At each end of a servo motor's stator the coils turn round in two rings, one inside the other. Coils of different phases cross there with up to about 310 V between them, and need insulation in between.

Measured from the core's end face and the motor's axis:
- The inner ring's copper ends at radius 38.45 mm; the outer ring's begins at 38.9 mm.
- Where they cross, the copper lies from 9.5 to 17.5 mm off the core.
- The end shield's ribs begin at 23 mm.
- The piece goes in after the outer coils and before the inner ones, by hand.
- Lacing cord and varnish then fix everything; temperature below 130 °C.

Two go into each motor, 20,000 a year.

Separate patches at every crossing would be many small pieces to place by hand. Since all crossings lie between the same two radii, one closed band covers them together.

It is a strip of 0.35 mm polyester film, cut on a steel-rule die and rolled with a lapped seam. At 38.5 mm inside radius it takes up 0.35 of the 0.45 mm between the rings and leaves 0.05 mm each side.

At the seam the film is double, 0.7 mm, which is 0.25 mm too thick to lie between the rings. So the seam must be placed where two neighbouring outer coils leave a gap, 5 degrees or 3.4 mm wide, with its outer end toward the gap. A lap of 2 mm fits there and leaves room for the film's step.

The band runs from 8 to 19 mm off the core, 11 mm wide. That is 1.5 mm past the copper at each edge, so a spark would have to go round the edge, and the band can sit slightly askew and still part the phases. The shield's ribs remain 4 mm away.

The model, in build123d:

```python
"""Phase separator. A band that parts the inner from the outer coils wherever they cross; z = 0 on the core's face. Its lapped seam isn't drawn"""

import math
from build123d import *

SEPARATOR_R, SEPARATOR_T, SEPARATOR_LAP = 38.5, 0.35, 1.5  # inside radius, film, and how far it stands past the copper at each edge
TURN_NEAR = 9.5
TURN_FAR = 17.5
SEPARATOR_NEAR, SEPARATOR_FAR = TURN_NEAR - SEPARATOR_LAP, TURN_FAR + SEPARATOR_LAP


def rounding(before, corner, after):
    """Start, middle and end of the arc at a corner (x, y, radius)."""
    at, radius = Vector(corner[:2]), corner[2]
    u, v = (Vector(before[:2]) - at).normalized(), (Vector(after[:2]) - at).normalized()
    half = math.radians(u.get_angle(v)) / 2
    return [at + u * radius / math.tan(half), at + (u + v).normalized() * radius * (1 / math.sin(half) - 1), at + v * radius / math.tan(half)]


def outline(*corners):
    """A face through corners (x, y) or (x, y, radius)."""
    bends = [rounding(corners[k - 1], c, corners[(k + 1) % len(corners)]) if len(c) == 3 else [Vector(c)] for k, c in enumerate(corners)]
    edges = []
    for bend, following in zip(bends, bends[1:] + bends[:1]):
        if len(bend) == 3:
            edges.append(Edge.make_three_point_arc(*bend))
        if (following[0] - bend[-1]).length > 1e-6:
            edges.append(Edge.make_line(bend[-1], following[0]))
    face = Face(Wire(edges))
    return face if face.normal_at().Z > 0 else -face


def section(*corners):
    """A half section through corners (r, z), to be revolved about z."""
    return Plane.XZ * outline(*corners)


def band(d0, d1, z0, z1):
    return section((d0 / 2, z0), (d1 / 2, z0), (d1 / 2, z1), (d0 / 2, z1))


with BuildPart() as separator:
    revolve(band(2 * SEPARATOR_R, 2 * (SEPARATOR_R + SEPARATOR_T), SEPARATOR_NEAR, SEPARATOR_FAR), Axis.Z)

result = separator.part
```
